A blotting station needs 2,000 decks a year to guide and stop a sliding, wet 1 kg cassette; they meet buffer, ethanol and 100 N from a hand. With x from the rear face, y from the centreline and z from the bench, the cassette's grooves (20 x 4) lie at y ±43.5, its underside at z 68 and its docked rear wall at x 44, facing five 5 mm contacts, 10 apart, and two 10 mm steel slugs at y ±43.5, all at z 81.5. The deck meets a 267 x 160 base at z 42 (lip 2 high, 1.7 inside its face; M3 from below, x 70 and 212, y ±67.5, z 50), an upper shell at z 92.5, a rear cover's lip at x 10, steel legs at x 16.5 (M3 through 4.2 holes, y ±55, z 85) and a contact carrier (M3, y ±28.5, z 86.5).

The deck must guide, stop and shed water in one piece, so I mould it in PC-ABS V0 with 3 mm walls. The rails are 19 wide, which leaves 0.5 a side in the grooves, and their tops are at z 72, so the cassette rides 1 mm above the deck. Rounded noses lead it in.

Each rail ends in a block up to z 91 that stops the cassette and holds a slug. The skirt's inner half is cut back so that it laps outside the base's lip and drips fall clear. At the top of the rear wall a lip rises inside the upper shell.

Four cross ribs, 5 high, about double the bending stiffness of the 47 mm strip each one serves. The holes for contacts, slugs and leg screws run across the pull, so a rear slide forms them. The leg-screw holes are recessed for headed inserts, since a plain 4 mm insert would pull into a 4.2 hole.

The part in CadQuery (millimetres):

```python
"""Deck."""

from math import radians, tan
import cadquery as cq

LENGTH = 267
HALF = 80
WALL = 3
DRAFT = 1
FLANK_DRAFT = 0.75
WAIST = 42
DECK = 67
NECK = 92.5
NOSE_R = 25
INNER_R = 4.5
BACK_SEAM = 10
SEAM_R = 12
GAP = 0.2
THROAT = 30
THROAT_R = 6
RAIL_Y, RAIL_W, RAIL_TOP, RAIL_END, RAIL_NOSE_R = 43.5, 19, 72, 236, 6
BLOCK_X, BLOCK_TOP, BLOCK_LEAN = 44, 91, 0.2
FAR = 300  # beyond every shell
LAP = 2
LIP_INSET = 1.7
REBATE_INSET = 1.3
NECK_LIP_START = 16
RIB, RIB_H, RIB_XS = 1.4, 5, (70, 117, 165, 212)  # cross ribs of base and deck
BOSS_D = 8
INSERT_D = 4
CLEAR_D = 3.4
BOSS_Y = 67.5
ROOT_R = 0.75
INSERT_HEAD_D, INSERT_HEAD_T = 5.5, 0.6  # behind the legs' wide holes the inserts have a head
CHASSIS_T = 2
LEG_X = 14.5
LEG_FACE = LEG_X + CHASSIS_T
STAY_Y, STAY_Z = 55, 85
PIN_Z = 81.5
PIN_YS = (-20, -10, 0, 10, 20)
PIN_NETS = "RET RET PILOT OUT OUT".split()
PILOT_BACK = 1.8  # the pilot contact stands back, so that it makes last and breaks first
SETBACKS = [PILOT_BACK * (net == "PILOT") for net in PIN_NETS]
CARRIER_X = THROAT + 0.15
CARRIER_GRIP = 4
CARRIER_SCREWS = [(-5, -28.5), (-5, 28.5)]
SLEEVE_X = 26
SLEEVE_D = 5
SLEEVE_L = 17
SLUG_D = 10
SLUG_L = 2.9
SLUG_SUNK = 0.25  # the block, not the slug, takes the cassette's knock
UP, FORE, SIDES = (0, 0, 1), (1, 0, 0), (-1, 1)


def lean(height, angle=DRAFT):
    return height * tan(radians(angle))


def on_seam(z, ahead=0):
    """The side-view point at z of the seam between the rear cover and the deck."""
    return BACK_SEAM + lean(abs(z - NECK)) + ahead, z


DECK_SEATS = [(x, s * BOSS_Y, 50) for x in (RIB_XS[0], RIB_XS[-1]) for s in SIDES]
CARRIER_SEATS = [(CARRIER_X - CARRIER_GRIP, y, PIN_Z - x) for x, y in CARRIER_SCREWS]
STAY_SEATS = [(LEG_FACE, s * STAY_Y, STAY_Z) for s in SIDES]  # the steel legs hold deck and upper shell together across their seam
DECK_SIDE = [(*on_seam(WAIST), SEAM_R), (FAR, WAIST), (FAR, NECK), on_seam(NECK)]


def outline(corners, grow=0):
    """A polygon; a corner with a third number is rounded to that radius."""
    points = [cq.Vector(c[0], c[1], 0) for c in corners]
    face = cq.Face.makeFromWires(cq.Wire.makePolygon(points, close=True))
    for point, corner in zip(points, corners):
        if len(corner) == 3:
            vertex = min(face.Vertices(), key=lambda v: (v.Center() - point).Length)
            face = face.fillet2D(corner[2], [vertex])
    wire = face.outerWire()
    if grow:
        wire = wire.offset2D(grow, "intersection")[0]
    return cq.Sketch().face(wire)


def across(corners, half=150, grow=0):
    """A side outline drawn out to both sides."""
    return cq.Workplane("XZ", origin=(0, half, 0)).placeSketch(outline(corners, grow)).extrude(2 * half)


def skin(corners, seam, inset, edge_r, nose_r, half=HALF):
    """A shell's solid form, inset from its outside: the flanks lean in from the seam, nose and edges are rounded."""
    low = half - inset + lean(seam, FLANK_DRAFT)
    high = half - inset + lean(seam - 150, FLANK_DRAFT)
    flanks = (
        cq.Workplane("YZ", origin=(-10, 0, 0))
        .polyline([(-low, 0), (low, 0), (high, 150), (-high, 150)])
        .close()
        .extrude(FAR)
    )
    form = across(corners, half + 5, -inset).intersect(flanks)
    form = form.faces(">X").edges("not |Y").fillet(nose_r - inset)
    if edge_r > inset:
        form = form.faces("<Y or >Y").edges("<X").fillet(edge_r - inset)
    return form


def joints(body, *parts):
    """The edges of a body along which the parts united in it meet."""
    def on_all(edge):
        middle = cq.Vertex.makeVertex(*edge.positionAt(0.5).toTuple())
        return all(middle.distance(part.val()) < 1e-3 for part in parts)

    return body.edges().filter(on_all)


def deck_form(inset):
    side = [(0, WAIST - 20, 8), (LENGTH + lean(20), WAIST - 20), (LENGTH - lean(DECK - WAIST), DECK),
            (THROAT + lean(NECK - DECK), DECK, THROAT_R), (THROAT - lean(20), NECK + 20, 8), (0, NECK + 20, 8)]
    rail = [(THROAT - 15, DECK - 10, 4), (RAIL_END + 5, DECK - 10), (RAIL_END, RAIL_TOP), (BLOCK_X, RAIL_TOP, 1),
            (BLOCK_X - BLOCK_LEAN, BLOCK_TOP, 1.5), (THROAT - 15, BLOCK_TOP, 4)]
    body = skin(side, WAIST, inset, INNER_R, NOSE_R)
    one_rail = skin(rail, DECK, inset, 1, RAIL_NOSE_R, RAIL_W / 2)
    rails = one_rail.translate((0, -RAIL_Y, 0)).union(one_rail.translate((0, RAIL_Y, 0)))
    form = body.union(rails)
    if not inset:
        form = joints(form, body, rails).fillet(1.2)
    return form


def behind_seam(ahead):
    return across([(-10, 0), on_seam(0, ahead), on_seam(NECK, ahead), on_seam(FAR, ahead), (-10, FAR)])


def neck_band(start):
    return across([(start, NECK - 1), (THROAT, NECK - 1), (THROAT, NECK + LAP), (start, NECK + LAP)])


def shell(form, zone, lip, rebate):
    """The wall of a form within its zone; its inner half runs on as a lip, and is cut back as a rebate."""
    return (
        form(0).intersect(zone)
        .union(form(LIP_INSET).intersect(lip))
        .cut(form(WALL))
        .cut(form(REBATE_INSET).intersect(rebate))
    )


def boss(seat, way, length):
    """A drafted post behind a joint face."""
    return cq.Workplane(obj=cq.Solid.makeCone(
        BOSS_D / 2, BOSS_D / 2 + lean(length), length, cq.Vector(*seat), cq.Vector(*way)))


def insert_hole(seat, way, depth):
    radius = INSERT_D / 2 + 0.01
    return cq.Workplane(obj=cq.Solid.makeCone(
        radius, radius - lean(depth, 0.6), depth, cq.Vector(*seat), cq.Vector(*way)))


def stay_hole(seat):
    """An insert's hole, cored down to the throat wall, with a recess for its head."""
    head = cq.Solid.makeCylinder(INSERT_HEAD_D / 2 + 0.05, INSERT_HEAD_T, cq.Vector(*seat), cq.Vector(*FORE))
    return insert_hole(seat, FORE, 11).union(cq.Workplane(obj=head))


def rib(x, height):
    """A drafted rib along y, with its crest below the deck."""
    root = RIB / 2 + lean(height)
    crest = DECK - WALL - RIB_H
    return across([(x - RIB / 2, crest), (x + RIB / 2, crest), (x + root, crest + height), (x - root, crest + height)],
                  HALF)


def bore(x, y, z, d, length):
    """A cylinder along x, centred on a point."""
    return cq.Workplane("YZ", origin=(x - length / 2, y, z)).circle(d / 2).extrude(length)


inside = cq.Workplane()
for seat in DECK_SEATS:
    inside = inside.union(boss(seat, UP, 20))
for seat in CARRIER_SEATS + STAY_SEATS:
    inside = inside.union(boss(seat, FORE, 12))
for x in RIB_XS:
    inside = inside.union(rib(x, 12))
inside = inside.intersect(deck_form(2))

high = WAIST + LAP + GAP
rebate = behind_seam(LAP + 2 * GAP).union(across([(0, 0), (FAR, 0), (FAR, high), (0, high)]))
wall = shell(deck_form, across(DECK_SIDE), neck_band(NECK_LIP_START), rebate)  # the upper shell stands on this lip and laps outside it
deck = inside.union(wall)
deck = joints(deck, inside, wall).fillet(ROOT_R)

for seat in DECK_SEATS:
    deck = deck.cut(insert_hole(seat, UP, 14))
for seat in STAY_SEATS:
    deck = deck.cut(stay_hole(seat))
for seat in CARRIER_SEATS:
    deck = deck.cut(bore(*seat, CLEAR_D, 4 * WALL))
for s in SIDES:
    deck = deck.cut(bore(BLOCK_X - SLUG_SUNK - SLUG_L, s * RAIL_Y, PIN_Z, SLUG_D, 3 * WALL))
for y, back in zip(PIN_YS, SETBACKS):
    deck = deck.cut(bore(SLEEVE_X - back, y, PIN_Z, SLEEVE_D + 2 * GAP, SLEEVE_L))

result = deck
```
